The only source of power in a walking clockwork toy.

1. Room: a round barrel of 21 mm inner radius and 10.4 mm depth. The spring winds on a hub of 6 mm radius.
2. Inner end: the hub has a step with a rounded lip of 1.2 mm radius, and a ramp that climbs from the step's foot back to the full 6 mm. The spring must catch on it by itself, and come off unharmed if the hub turns backward.
3. Outer end: the barrel's wall is 1.3 mm thick, with a 2.3 mm gap through which the end can leave.
4. Torque: at most 0.21 N m when fully wound. The toy needs 0.08 N m to walk, for at least eight turns.
5. The winder can go on pulling up to 0.4 N m once the spring is solid.
6. Life: 1,000 full winds. 50,000 a year.

Torque and room fix the strip. I take hardened spring steel, 10 mm wide for the 10.4 mm barrel and 0.3 mm thick. At 1,400 MPa it gives 1,400 × 10 × 0.3²/6 = 210 N mm, just the limit, and strip of 1,800 MPa leaves a margin for life. That holds only if the coils are preset: flat strip bent round the hub would be strained by 0.15/6.15 = 2.4%, far past yield. So the strip is coiled beforehand to free radii that grow from about 9 mm inside to about 60 mm outside.

About 2,360 mm of it fills 56% of the space between hub and wall, close to the half that gives the most turns. Perfect packing would allow 12.8, but when run down the inner quarter of the strip keeps to the hub and to its free radii, not to the wall: 33.9 coils wound solid less 23.2 run down leave 10.7. I count on ten, eight of them above 0.08 N m. That and the life are to be tested.

Once the coils lie solid they cannot bend further. The winder's remaining 0.19 N m then only pulls on the strip: 32 N at the hub, or 11 MPa. The soft inner end carries little bending, so the pull there can reach 400/6 = 67 N, or 22 MPa, which is still little.

Both ends are annealed so that they can be bent without cracking. The inner end turns into a small open hook of 1.35 mm radius that drops behind the step. The first one and a half coils are annealed with it and closed round the hub; otherwise they would open with the rest when the spring runs down, and the hook would miss the step. If the hub turns backward, its ramp lifts the open hook off. The outer end hooks back over the barrel's wall with a 4 mm leg.

The part in CadQuery (millimetres):

```python
"""Mainspring."""

import math
import cadquery as cq

END_PLAY = 0.2
PARTITION_Z = (-7.2, -5.8)
HUB_R = 6
STRIP_T, STRIP_W, HOOK_R, COIL_STEP, HALF_COILS, TAIL_L, HOOK_L = 0.3, 10, 1.35, 0.25, 57, 1, 4
STRIP_Z = PARTITION_Z[1] + END_PLAY
FIRST_COIL_R = HUB_R + STRIP_T / 2 + 0.02
LAST_COIL_R = FIRST_COIL_R + (HALF_COILS - 1) * COIL_STEP


def coil_radii():
    return [FIRST_COIL_R + k * COIL_STEP for k in range(HALF_COILS)]


def make_mainspring():
    """Half coils of growing radius, half wound. One hook lies behind the step of the arbor's hub, the other over the barrel's wall.
    Hardened strip with both ends annealed. Its coils are preset so that all lie solid at the same 1400 MPa and 0.21 N m;
    the rest of the winder's torque then only pulls on the strip."""
    start_x, hook_x = FIRST_COIL_R - HOOK_R, -LAST_COIL_R - HOOK_R

    def edge(shift):
        """Points of one side of the strip: a line, arcs as (middle, end) pairs, a line."""
        r = HOOK_R + shift
        points = [(start_x - TAIL_L, r), (start_x, r)]
        points += [(start_x + r * math.sqrt(0.5), r * math.sqrt(0.5)), (start_x + r, 0)]
        for k, radius in enumerate(coil_radii()):
            x = COIL_STEP * (k % 2)
            reach = (radius + shift) * (1 if k % 2 else -1)
            points += [(x, reach), (x + reach, 0)]
        points += [(hook_x, HOOK_R - shift), (hook_x - HOOK_R + shift, 0)]
        points.append((hook_x - HOOK_R + shift, -HOOK_L))
        return points

    outline = cq.Workplane("XY", origin=(0, 0, STRIP_Z)).moveTo(start_x - TAIL_L, HOOK_R - STRIP_T / 2)
    for side in (edge(STRIP_T / 2), edge(-STRIP_T / 2)[::-1]):
        outline = outline.lineTo(*side[0]).lineTo(*side[1])
        for middle, end in zip(side[2:-1:2], side[3:-1:2]):
            outline = outline.threePointArc(middle, end)
        outline = outline.lineTo(*side[-1])
    return outline.close().extrude(STRIP_W)


result = make_mainspring()
```
